The floor bed of a travelling robot comes in two halves that are joined on site, and can be parted again. One of these plates is welded to the end of each beam at the joint; two meet face to face. Datum: the beam's centre line and top face.

- The beam is 100 wide and 140 high.
- On the beam's top each half has a rail pad, which ends at the joint; the rail runs across.
- On one side of the bed a rack strip runs along the beam's outer face, so nothing may stand out past it.
- The space between the two beams is open, 400 wide; fitters work from there.
- The floor is 180 below the beam's top, and the sleepers' underside 160.
- Sleepers stand 250 apart across the joint. The rail may press on it with 15 kN.
- The joint faces are finished after welding, with the bed lying on its sleepers, by the rim of a disc cutter.
- The halves must return to the same line when rejoined.
- 1200 a year; one shape for all places.

Since nothing may pass the beam's outer face, the plate is wider than the beam only toward the middle of the bed. It is 148 square and 18 thick when finished, laser-cut from 20 plate in S235, which welds to the beam. The other 2 are milled off the joint face after welding, so the reliefs along its edges are cut 3 deep in the blank.

Two M16 holes stand 50 to one side of its centre, 76 apart, where a fitter reaches them from between the beams. With 15 kN over the joint the moment is 15,000 × 250 / 4 = 0.94 kN m. That puts about 9 kN on the lower screw, far below an M16's strength.

A reamed 12 mm dowel hole between the screws brings the halves back to one line. Welding would shift a finished hole, so it is cut to 10 in the blank, then drilled and reamed through both plates together when the halves are first lined up and bolted. Along the upper and lower edges the face is relieved by 1 over a height of 14, so that the disc cutter runs out into air and the plates meet on the milled band between.

The holes are symmetrical about mid-height. Turned half round, the same plate therefore serves the other beam.

The model, in CadQuery:

```python
"""Splice plate. Its joint face is at z = 0, x points to the middle of the bed and y is upright. The origin, the plate's centre, lies 80 below the beam's top and 24 from its centre line, toward +x."""

import cadquery as cq

CLEAR = {3: 3.4, 4: 4.5, 5: 5.5, 6: 6.6, 8: 9, 10: 11, 12: 13.5, 16: 17.5, 20: 22}
SPLICE_T = 18
SPLICE_SIDE = 148
SPLICE_BOLT_X = SPLICE_SIDE / 2 - 24
SPLICE_RELIEF = (14, 1)  # height and depth, along the joint face's upper and lower edge: the cutter runs out in it
SPLICE_HOLES = [(SPLICE_BOLT_X, 38), (SPLICE_BOLT_X, -38)]
SPLICE_DOWELS = [(SPLICE_BOLT_X, 0)]


def make_splice_plate():
    height, depth = SPLICE_RELIEF
    relief = (
        cq.Workplane("XY")
        .rarray(1, SPLICE_SIDE - height, 1, 2)
        .rect(SPLICE_SIDE, height)
        .extrude(depth)
    )
    return (
        cq.Workplane("XY")
        .rect(SPLICE_SIDE, SPLICE_SIDE)
        .extrude(SPLICE_T)
        .edges("|Z")
        .fillet(10)
        .cut(relief)
        .faces(">Z")
        .workplane(origin=(0, 0, SPLICE_T))
        .pushPoints(SPLICE_HOLES)
        .hole(CLEAR[16])
        .faces(">Z")
        .workplane(origin=(0, 0, SPLICE_T))
        .pushPoints(SPLICE_DOWELS)
        .hole(12)
    )


result = make_splice_plate()
```
